- When a breaker opens under fault, this conductor takes the arc from the moving contact and leads it to a stack of arc plates. It also shields a bimetal strip from the arc.
- Datum: rear end of the strip's underside; x forward, y down.
- The strip runs forward 40 mm along y = 0 and bends upward when hot. Its fixed foot, x 0 to 6.0, is where the runner is joined on.
- The open contact ends in a 1.8 mm radius centred at x 30.9, y 6.0. The arc should have about 1 mm to jump.
- The plate stack's rear end is at x 6.9, from y 24.2 to 38.7.
- The mounting rail's front face is at x 2.3, from y 4.5 to 39.5. Keep 3 mm away.
- Compartment 7.0 mm wide.
- Fault current up to 6 kA, for milliseconds; 500,000 a year.

An arc root melts copper sooner than steel, so the runner is steel DC01 strip, 1.0 mm thick, with copper plating that helps the braze. At 6.8 mm wide it nearly fills the compartment and leaves the arc little room to slip past its edges.

From a flat foot, 6 mm long, it slopes gently away below the bimetal, so it screens the strip without touching it. It then folds back on itself in a nose with a 0.6 mm inside radius. The nose stands 1.1 mm from the open contact, close enough for the arc to step across.

From there a straight slope leads down and back to the stack, and a last leg runs down behind the whole stack, 0.2 mm from it. That leg's rear face is 3.4 mm in front of the rail. All bends run across the strip, so it is cropped to length and formed with no waste at the sides.

CAD program (FreeCAD, mm):

```python
"""Arc runner, drawn with x forward and y up; the brief's datum lies at x 3.2, y 62.6."""

import math

import FreeCAD as App
import Part
from FreeCAD import Vector

PLAY = 0.1
STRIP_T, STRIP_W, RUNNER_T = 1.2, 6.8, 1
BIMETAL_X = (3.2, 43.5)
BIMETAL_Y = 62.6
FOOT_X = 9.2
CHUTE_X = 20.6
CHUTE_Y = 31.15
PLATES = 10
PLATE_PITCH = 2
PLATE_H = 14.5
CHUTE_L = PLATES * PLATE_PITCH + 1
CHUTE_LOW = CHUTE_Y - PLATE_H / 2
REAR_X = CHUTE_X - CHUTE_L / 2 - PLAY - STRIP_T / 2
ARC_RUNNER = [(BIMETAL_X[0], BIMETAL_Y - RUNNER_T / 2), (FOOT_X, BIMETAL_Y - RUNNER_T / 2), (33.8, 60.7, 0.6), (REAR_X, 41.5), (REAR_X, CHUTE_LOW)]


def bend_radii(path, t):
    return [point[2] if len(point) > 2 else t for point in path[1:-1]]


def tangent_arc(start, end, tangent):
    """The arc from start to end that leaves start along a unit tangent."""
    span = (end - start).Length
    chord = (end - start).normalize()
    middle = start + (tangent + chord) * (span / (2 * (1 + tangent.dot(chord))))
    return Part.Arc(start, middle, end).toShape()


def profile(path, t):
    """The edge view of a strip bent along a centre line."""
    corners = [Vector(*point[:2]) for point in path]
    runs = [(b - a).normalize() for a, b in zip(corners, corners[1:])]
    normals = [Vector(-run.y, run.x, 0) * (t / 2) for run in runs]

    # Ends of the straight runs, each with its offset to the strip's face
    stations = [(corners[0], normals[0])]
    for i, r in enumerate(bend_radii(path, t)):
        setback = (r + t / 2) * math.tan(runs[i].getAngle(runs[i + 1]) / 2)
        stations.append((corners[i + 1] - runs[i] * setback, normals[i]))
        stations.append((corners[i + 1] + runs[i + 1] * setback, normals[i + 1]))
    stations.append((corners[-1], normals[-1]))

    left = [point + normal for point, normal in stations]
    right = [point - normal for point, normal in reversed(stations)]

    edges = []
    last = right[-1]
    for side in (left, right):
        edges.append(Part.LineSegment(last, side[0]).toShape())
        last = side[0]
        for start, end in zip(side[1:-1:2], side[2:-1:2]):
            edges.append(Part.LineSegment(last, start).toShape())
            edges.append(tangent_arc(start, end, (start - last).normalize()))
            last = end
        edges.append(Part.LineSegment(last, side[-1]).toShape())
        last = side[-1]
    return Part.Face(Part.Wire(edges))


# A strip as wide as its compartment
result = profile(ARC_RUNNER, RUNNER_T).translated(Vector(0, 0, -STRIP_W / 2)).extrude(Vector(0, 0, STRIP_W))
Part.show(result)
```
